- Keeps seven leads and hoses from touching a motor shaft that spins round them at 4,800 rpm.
- The bundle is 17.5 mm across. Its front end turns slowly with the robot's forearm, by up to 200° either way, and so does this part. Its rear end is held in the elbow's cap, which does not turn with them.
- Datum: the front face of the forearm's hub, which holds the part. The hub's bore is 22.1 mm and 22 mm long.
- The spinning shaft has a 24 mm bore and ends 202 mm behind the datum. The leads must stay covered beyond its end.
- Load: the side pull of the leads where they come in at the rear.
- Dry, enclosed, no grease.
- Yearly need: 60.

Between a 17.5 mm bundle and a 24 mm spinning bore there is room for only a thin wall. Drawn stainless tube of 22 × 1 leaves 20 mm inside for the leads and 1 mm of air outside. It is smooth as drawn and needs no coating that could flake into the motor.

It is sawn to 210 mm. That fills the hub's bore and covers the leads for 8 mm beyond the shaft's end.

Before the tube is glued in, both ends are deburred and their inner edges rounded to 0.5 mm, half the wall. The rear one turns against the leads while they are pulled sideways, and if left square from the saw it could cut through to a live core.

The tube is held at one end, with 188 mm free. To bend its tip by the 1 mm of air takes 3 × 193,000 × 3,645/188³ = 318 N, far more than these leads pull. It is glued into the hub. The 0.1 mm of play there could put the tip 0.9 mm off centre, so it has to be centred while the glue sets.

The model, in build123d:

```python
"""Guide tube. Its rear end stands on z = 0; its front end, at z = 210, lies flush with the datum, the front face of the hub."""

from functools import cache
from build123d import *

GUIDE_D, GUIDE_BORE, GUIDE_L = 22, 20, 210
EDGE_R = 0.5  # on the inner edge at each end, where the leads rub
CUT = Mode.SUBTRACT
HERE = (Location(),)


def boss(d, z0, z1, at=HERE, mode=Mode.ADD):
    with Locations(*[place * Pos(0, 0, (z0 + z1) / 2) for place in at]):
        Cylinder(d / 2, abs(z1 - z0), mode=mode)


def hole(d, z0, z1, at=HERE):
    boss(d, z0, z1, at, CUT)


@cache
def sleeve(bore, outside, high):
    """A plain tube, standing on z = 0."""
    with BuildPart() as part:
        boss(outside, 0, high)
        hole(bore, 0, high)
    return part.part


def make_guide_tube():
    with BuildPart() as tube:
        add(sleeve(GUIDE_BORE, GUIDE_D, GUIDE_L))
        fillet(tube.edges().filter_by(GeomType.CIRCLE).sort_by(SortBy.RADIUS)[:2], EDGE_R)
    return tube.part


result = make_guide_tube()
```
